Design the coil that cools compressed helium in a water-filled shell: about 2 g/s, in at 80 °C, out below 50 °C, with water of up to 37 °C rising past it. Design pressure is 24 bar.

Distances are from the coil's own axis, which is vertical.
- Inside it stands an oil coil, 50.9 across. Three upright 2.5 mm rods go between the two and are brazed to both.
- The gas enters at the top through a solder elbow whose corner lies 36.8 out. It leaves at the bottom through an elbow 40.8 out on the opposite side.
- From the lower elbow a 7.94 tube climbs straight up outside the coil.
- Elbow sockets are 8 bore and 9.6 outside, their floors 6 and their mouths 13 from the corner.
- The shell's end plates are 286 apart.

One per unit, 400 a year.

Gas enters at the top and water at the bottom, so the coldest water meets the coolest gas. Copper conducts well and brazes to elbows and rods; the elbows call for 7.94 tube, here with a 0.9 wall.

The neighbours leave a narrow ring. Oil coil and rods reach 27.9 from the axis, and the climbing tube's inner side stands at 36.8. A coil radius of 32 puts the tube between 28.0 and 36.0, which leaves a brazing gap at the rods and 0.8 to the climbing tube. The lower elbow is wider than that tube: its upright socket comes in to 40.8 − 4.8 = 36.0 and reaches 13 up, past the middle of the next turn at 11.7, so the two all but touch. They must be brazed together there, or they may rub.

A rise of 188 with 14.3 turns gives a pitch of 13.1. The gaps of 5.2 let water pass between the turns. About 2.9 m of tube offers 0.07 m² to the water; the outlet temperature is still to be tested.

Each end leaves the coil on a tangent, 12.2 long at the top and 19.3 at the bottom, which brings it to the floor of its elbow. At 24 bar the wall sees only 2.4 × 3.07 / 0.9 = 8 MPa.

The part in build123d (millimetres):

```python
"""Gas coil."""

from math import atan2, cos, degrees, radians, sin, sqrt
from build123d import *

Y = Vector(0, 1, 0)
SIDES = (-1, 1)
CUT = Mode.SUBTRACT


def polar(r, angle, z=0):
    return Vector(r * cos(radians(angle)), r * sin(radians(angle)), z)


COPPER_516 = (7.94, 0.9, 16)
ELBOW_516 = (8, 6, 13)
GAS_COIL_R, GAS_COIL_Z, GAS_TURNS, GAS_COIL_OFF = 32, (210, 398), 14, 2  # off centre, to leave room for its riser
GAS_PORT_R = 38.8
GAS_LEADS = [sqrt((GAS_PORT_R - s * GAS_COIL_OFF) ** 2 - GAS_COIL_R**2) for s in SIDES]
GAS_LAGS = [degrees(atan2(lead, GAS_COIL_R)) for lead in GAS_LEADS]


def tube_along(edges, d, wall):
    with BuildPart() as p:
        with BuildSketch(Plane(edges[0] @ 0, z_dir=edges[0] % 0)):
            Circle(d / 2)
            Circle(d / 2 - wall, mode=CUT)
        sweep(path=Wire(edges))
    return p.part


def coiled_tube(radius, rise, angle, legs, size):
    """A right-handed coil about z from +x, with a straight leg at each end."""
    halves, ease = round(angle / 180), 10
    part = (angle - 2 * ease) / halves
    arc = Edge.make_helix(rise * 360 / angle, rise * part / angle, radius)
    turns = [arc.moved(Location((0, 0, rise * (ease + k * part) / angle), (0, 0, ease + k * part))) for k in range(halves)]
    short, onward = radius * radians(ease), polar(1, angle + 90)
    first = Edge.make_line((radius, -legs[0], 0), (radius, -short, 0))
    last = Edge.make_line(polar(radius, angle, rise) + onward * short, polar(radius, angle, rise) + onward * legs[1])
    ramp_in = Edge.make_spline([first @ 1, turns[0] @ 0], [Y, turns[0] % 0])
    ramp_out = Edge.make_spline([turns[-1] @ 1, last @ 0], [turns[-1] % 1, onward])
    return tube_along([first, ramp_in, *turns, ramp_out, last], *size[:2])


GAS_COIL = (GAS_COIL_R, GAS_COIL_Z[1] - GAS_COIL_Z[0], 360 * GAS_TURNS + 180 - sum(GAS_LAGS))
GAS_LEGS = [lead - ELBOW_516[1] for lead in GAS_LEADS]

result = coiled_tube(*GAS_COIL, GAS_LEGS, COPPER_516)
```
